A pool robot's roller is two brushes end to end. Something fixed must carry their inner ends without leaving a wide unbrushed stripe. Datum: roller axis at the robot's mid-plane; x along the axis, y toward the robot's middle, z up, mm.

- Roller caps: one each side, from x ±2.3 to ±18, 72 diameter; bores 14.34, narrowing to 14.04.
- Brushes: 100 diameter, starting at x ±5.
- Chassis: upright wall at y 54.3 to 54.7; a step facing down at z -20; two 8.4 bosses at x ±9, y 59.5, ending at z -32, for 3.5 screws from below. The pool's floor is at z -50.

When the robot is tipped over this roller, each side pushes up with about 65 N. The part stays in chlorinated water. Production: 40,000 a year.

The caps leave 4.6 mm between them, so the support has to be a thin plate standing on edge. I make it 3 mm thick with a 0.5 mm shoulder on each side, which leaves 0.3 mm to each cap.

Thin is acceptable because the load lies in the plate's plane. With 130 N at the axis and 54 mm to the chassis, a section about 41 mm high sees 6 × 130 × 54 / (3 × 41²) = 8 MPa. PP with 30 % glass carries that, keeps its stiffness in water and moulds in one piece with its stubs.

The stubs are 14 mm thick, taper by 0.6° with the caps' bores and end at 16. They are hollow to avoid sink.

At the chassis, a shoulder fits under the step at z -20 and takes the upward push. A foot, 3 mm thick and reaching past both bosses, takes the screws. It lies outside the brushes' 50 mm radius.

The model, in build123d:

```python
"""Centre support. About the front roller's axis; it stands in the gap between the two brushes."""

import math
from build123d import *

LEAN = 0.6
WALL = 3.0
CLEAR = {2.9: 3.2, 3: 3.4, 3.5: 3.9, 4: 4.5, 4.2: 4.6}
ROLLER_Y, ROLLER_Z = 160, 50
CAP_IN = 2.3
STUB_D = 14
STUB_OUT = 16
SUPPORT_T, FOOT_X, FOOT_Y, FOOT_Z = 3, 9, 100.5, 18
STEP_Z = 30
WELL_Y = 106
SIDES = (-1, 1)


def slope(angle):
    return math.tan(math.radians(angle))


def across(x):
    """A sketch plane (y, z) that faces +X."""
    return Plane.YZ.offset(x)


def outline(*corners):
    """A polygon through (u, v) or (u, v, corner radius)."""
    points = [c[:2] for c in corners]
    area = sum(a[0] * b[1] - a[1] * b[0] for a, b in zip(points, points[1:] + points[:1]))
    with BuildSketch() as sketch:
        Polygon(*(points if area > 0 else points[::-1]), align=None)
        for u, v, r in (c for c in corners if len(c) > 2):
            fillet(sketch.vertices().sort_by_distance((u, v, 0))[0], r)
    return sketch.face()


def oblong(u0, u1, v0, v1, r=0):
    return outline(*[(u, v, r) if r else (u, v) for u, v in ((u0, v0), (u1, v0), (u1, v1), (u0, v1))])


def prism(plane, face, length, draft=0.0):
    """The face extruded from the plane, narrowing by the draft; a negative length goes against the plane's normal."""
    solid = Solid.extrude_taper(face, (0, 0, abs(length)), draft) if draft else Solid.extrude(face, (0, 0, abs(length)))
    return (solid if length > 0 else solid.mirror(Plane.XY)).moved(plane.location)


def post(at, way, d, length, draft=0.0):
    """A round boss or hole, d across at its start, that narrows by the draft."""
    plane = Plane(at, z_dir=way)
    return Solid.make_cone(d / 2, d / 2 - length * slope(draft), length, plane) if draft else Solid.make_cylinder(d / 2, length, plane)


def both_sides(*solids):
    return [*solids, *(s.mirror(Plane.YZ) for s in solids)]


X = Vector(1, 0, 0)
Z = Vector(0, 0, 1)


def support_holes():
    return [post((s * FOOT_X, ROLLER_Y - FOOT_Y, FOOT_Z - ROLLER_Z), -Z, CLEAR[3.5], WALL) for s in SIDES]


y, z = ROLLER_Y - FOOT_Y, FOOT_Z - ROLLER_Z
wall, step = ROLLER_Y - WELL_Y + 0.1, STEP_Z - ROLLER_Z  # it bears on the chassis's step; its edge stands 0.2 to 0.6 off the wall, and its top leans on it under load
with BuildPart() as support:
    with BuildSketch(across(-SUPPORT_T / 2)):
        Circle(24)
        add(outline((0, 24), (wall, 6, 2), (wall, step), (y + 5, step), (y + 5, z - WALL), (y - 20, z - WALL), (0, -24)))
    extrude(amount=SUPPORT_T)
    add(both_sides(post((0, 0, 0), X, STUB_D + 6, CAP_IN - 0.3), post((CAP_IN - 0.3, 0, 0), X, STUB_D, STUB_OUT - CAP_IN + 0.3, LEAN)))
    add(both_sides(prism(across(0), oblong(y - 5.5, y + 5.5, z - WALL - 0.07, z + 0.07), FOOT_X + 5, LEAN)))
    add(both_sides(post((STUB_OUT, 0, 0), -X, STUB_D - 5, STUB_OUT - 1.5, LEAN)) + support_holes(), mode=Mode.SUBTRACT)

result = support.part
```
